In a floor sweeper, filtered air leaves a 250 W fan through a 64 × 56 mm outlet and must reach a vent in the body's side without leaking inside; 300 ducts are needed a year. On the fan side the duct is glued to a flat flange, and 43 mm further out its end enters a sleeve that overlaps it by 12 mm and is sealed by foam tape 4 mm thick and 10 mm wide. The vent's outline has corners at (0, 187), (46, 206), (88, 184), (176, 66), (184, 12) and (152, 0) mm; the flange follows it 18 mm larger all round, and the sleeve's inside is about 6 mm smaller all round.

Air pressure from a small fan hardly loads the wall, so 2 mm ABS will do. The shape is a short funnel with no undercut, and 300 a year justify only a simple tool: I form a heated sheet over a raised one and trim both ends.

The foot follows the vent's outline 16.5 to 17 mm larger, so it stands just inside the flange's edge with room for glue. It then closes in at about 45 degrees to a spout 8 mm smaller than the vent.

The spout leaves 2 to 3 mm to the sleeve, which squeezes the 4 mm tape and lets the body cover sit slightly off. Foot and spout both taper by a few degrees or less, so the part lifts off its tool.

The model, in CadQuery:

```python
"""Exhaust duct. It leads the blower's air out through the left vent, and keeps it out of the body.

x points outward from the flange, whose glued face lies at x = 285. The vent's corners are given in (y, z); the brief's (0, 0) lies at y = -36, z = 716."""

import cadquery as cq

VENT = [(-36, 903), (10, 922), (52, 900), (140, 782), (148, 728), (116, 716)]
BOX_TOP = 754
FAN_AT = (170, 26, BOX_TOP)
OUTLET_X = 112
SPOUT_X = (314, 328)
DUCT_X = FAN_AT[0] + OUTLET_X + 3
DUCT_WALL = 2
Z = cq.Vector(0, 0, 1)


def beside(points, left):
    """A closed polyline moved sideways, with mitred corners."""
    moved = []
    for before, point, after in zip(points[-1:] + points[:-1], points, points[1:] + points[:1]):
        p = cq.Vector(*point)
        a = (p - cq.Vector(*before)).normalized()
        b = (cq.Vector(*after) - p).normalized()
        corner = p + Z.cross(a + b) * (left / (1 + a.dot(b)))
        moved.append((corner.x, corner.y))
    return moved


def vent_section(x, more, w=0):
    outline = cq.Wire.makePolygon([cq.Vector(x, y, z) for y, z in beside(VENT, more - w)], close=True)
    return outline.fillet2D(max(11 + more, 4) - w, outline.Vertices())


def funnel(stations, w=0):
    """A form of the vent's outline, grown by so much at each x."""
    return cq.Workplane(obj=cq.Solid.makeLoft([vent_section(x, more, w) for x, more in stations], True))


def duct_form(w=0):
    return funnel([(DUCT_X - 6, 17), (DUCT_X + 4 - 0.4 * w, 16.5), (SPOUT_X[0] - 0.4 * w, -8), (SPOUT_X[1] + 6, -8.6)], w)


x0 = DUCT_X
x1 = SPOUT_X[1]

# room for the glue
room = cq.Workplane("XY").box(x1 - x0 - 0.2, 500, 400, centered=False).translate((x0 + 0.1, -200, 600))

result = duct_form().intersect(room).cut(duct_form(DUCT_WALL))
```
